At the tail of our quadcopter the video antenna needs a holder, one per aircraft, 2,000 a year.

Origin: midway between two upright posts, on top of the shelf below; y to the rear, in mm. The posts stand at x = ±10.5 and are 6 across for the lowest 1.5 and the top 6, with a thinner waist between. Both of these ends are knurled, and the crests stand 0.15 proud of the 6. A deck plate closes the space above them at z = 20.5.

The antenna is 150 long and about 10 g. It screws on an SMA jack with a 6.35 thread and a hexagon 8 across flats, 2 high. The jack's panel nut should seat at y = 46, z = 28, with its axis leaning 35° back. Its cable comes from below, between the posts. The jack mustn't turn when the antenna is tightened.

Keep clear of a receiver, 13 wide, at y 13 to 31 and up to z = 3.5, and of propellers 89 in radius about (±111.5, 13.5), z 19 to 28. Knocks are frequent.

A leaning, hollow shape in 2,000 pieces doesn't repay a mould, so it is printed in PA12 powder, which is tough and needs no supports.

Two sleeves, 9.6 mm across, slide over the posts. They fill the whole 20.5 mm, so the deck plate holds the mount down without screws. Their bores are 6.4 mm, with three ribs in each that touch a circle of 5.92 mm. The ribs crush on the posts' 6 mm ends and take up the printer's scatter. A bar ties the sleeves together.

From them an arch, 17 mm wide with walls of 2.5 mm, rises back to the jack. It is open below and inside, which clears the receiver and lets the cable through, and it is far narrower than the gap between the propellers.

The crown has a 6.6 mm hole for the thread. Beneath it a hexagonal pocket, 8.3 mm across flats and 2 mm deep, keeps the jack from turning.

CAD program (CadQuery, mm):

```python
"""Antenna mount. Two sleeves that carry a leaning arch; the antenna's socket sits in its crown. The deck plate holds the mount down.
The brief's origin lies at (0, 83, 10) here; the axes point the same way."""

import math
import cadquery as cq

NOSE_T = 2.5
BOTTOM_T = 3
LONG_POST = 25
Z_BOTTOM = NOSE_T
Z_DECK = Z_BOTTOM + BOTTOM_T
Z_TOP = Z_DECK + LONG_POST
REAR_POST = (10.5, 83)
POST_D = 6
SLEEVE_D, SLEEVE_BORE, DIPOLE_MOUNT_H = 9.6, 6.4, 4.5
RIBS, RIB_D, RIB_BORE = 3, 1.6, POST_D - 0.08  # crush ribs in each sleeve; the crests of the posts' knurl bite 0.15 deeper into them
Z_MOUNT = Z_DECK + DIPOLE_MOUNT_H
TOWER_W, TOWER_WALL, TOWER_DEPTH, TOWER_R = 17, 2.5, 16, 4
TOWER_Y, TOWER_Z, TOWER_LEAN = 129, 38, 35
TOWER_CORE, TOWER_CORE_R = [(11, 88.5), (5, 109.5)], 1.5  # a half; the cheeks keep one wall where they spread to the sleeves
TOWER_HOLES, TOWER_HOLE_D = [(118.5, 35), (110, 31)], 2.5
SMA_HOLE = 6.6
SMA_HEX_H, SMA_POCKET, SMA_BOSS = 2, 8.3, 12  # a pocket under the crown keeps the jack's hexagon from turning


def whole(half):
    return half + [(-x, y) for x, y in reversed(half)]


def pair(at):
    return [(at[0], at[1]), (-at[0], at[1])]


def sleeve_bores():
    ribs = (
        cq.Workplane(origin=(*REAR_POST, 0))
        .polarArray((RIB_BORE + RIB_D) / 2, 90, 360, RIBS)
        .circle(RIB_D / 2)
        .extrude(Z_TOP)
    )
    bore = cq.Workplane(origin=(*REAR_POST, 0)).circle(SLEEVE_BORE / 2).extrude(Z_TOP).cut(ribs)
    return bore.mirror("YZ", union=True)


post_x, post_y = REAR_POST
lean = math.radians(TOWER_LEAN)
# the crown's plane: x runs down from front to back, the normal leans with the tower
crown = cq.Plane(
    origin=(0, TOWER_Y, TOWER_Z),
    xDir=(0, math.cos(lean), -math.sin(lean)),
    normal=(0, math.sin(lean), math.cos(lean)),
)
front, back = [(p.y, p.z) for p in (crown.toWorldCoords((way * TOWER_DEPTH / 2, 0, 0)) for way in (-1, 1))]

# side view, trimmed to the plan
mount = (
    cq.Workplane("YZ")
    .polyline([(post_y, Z_MOUNT + 1), (91, Z_MOUNT + 1), back, front, (97, Z_TOP), (post_y, Z_TOP)])
    .close()
    .extrude(post_x + SLEEVE_D / 2, both=True)
    .edges("|X")
    .edges(">>Y[1] or >>Y[2]")
    .fillet(4)
)
plan = (
    cq.Workplane()
    .polyline(whole([(post_x + SLEEVE_D / 2 - 0.2, post_y), (TOWER_W / 2, 106), (TOWER_W / 2, 140)]))
    .close()
    .extrude(2 * TOWER_Z)
    .edges("|Z")
    .edges(">>Y[1]")
    .fillet(20)
)
mount = mount.intersect(plan).faces(">Z").edges("<X or >X").fillet(TOWER_R)

# opening under the crown and between the cheeks
opening = (
    cq.Workplane(crown)
    .workplane(offset=-TOWER_WALL - 70)
    .box(100, TOWER_W - 2 * TOWER_WALL, 70, centered=(True, True, False))
    .edges(cq.selectors.ParallelDirSelector(crown.xDir))
    .fillet(TOWER_R - TOWER_WALL)
)
core = (
    cq.Workplane()
    .polyline(whole(TOWER_CORE))
    .close()
    .extrude(2 * TOWER_Z)
    .edges("|Z")
    .edges("<Y")
    .fillet(TOWER_CORE_R)
)
mount = mount.cut(opening).cut(core)

# tie between the sleeves
tie = cq.Workplane(origin=(0, post_y + 3, Z_TOP - 6)).box(2 * post_x, TOWER_WALL, 6, centered=(True, True, False))
sleeves = (
    cq.Workplane(origin=(0, 0, Z_MOUNT))
    .pushPoints(pair(REAR_POST))
    .circle(SLEEVE_D / 2)
    .extrude(Z_TOP - Z_MOUNT)
)
mount = mount.union(tie).union(sleeves).cut(sleeve_bores())

# the antenna's socket
boss = (
    cq.Workplane(crown)
    .workplane(offset=-TOWER_WALL)
    .rect(SMA_BOSS, TOWER_W - TOWER_WALL)
    .polygon(6, SMA_POCKET / math.cos(math.pi / 6))
    .extrude(-SMA_HEX_H)
)
sma_hole = cq.Workplane(crown).circle(SMA_HOLE / 2).extrude(-2 * TOWER_WALL)
tower_holes = cq.Workplane("YZ").pushPoints(TOWER_HOLES).circle(TOWER_HOLE_D / 2).extrude(TOWER_W, both=True)

result = mount.union(boss).cut(sma_hole).cut(tower_holes)
```
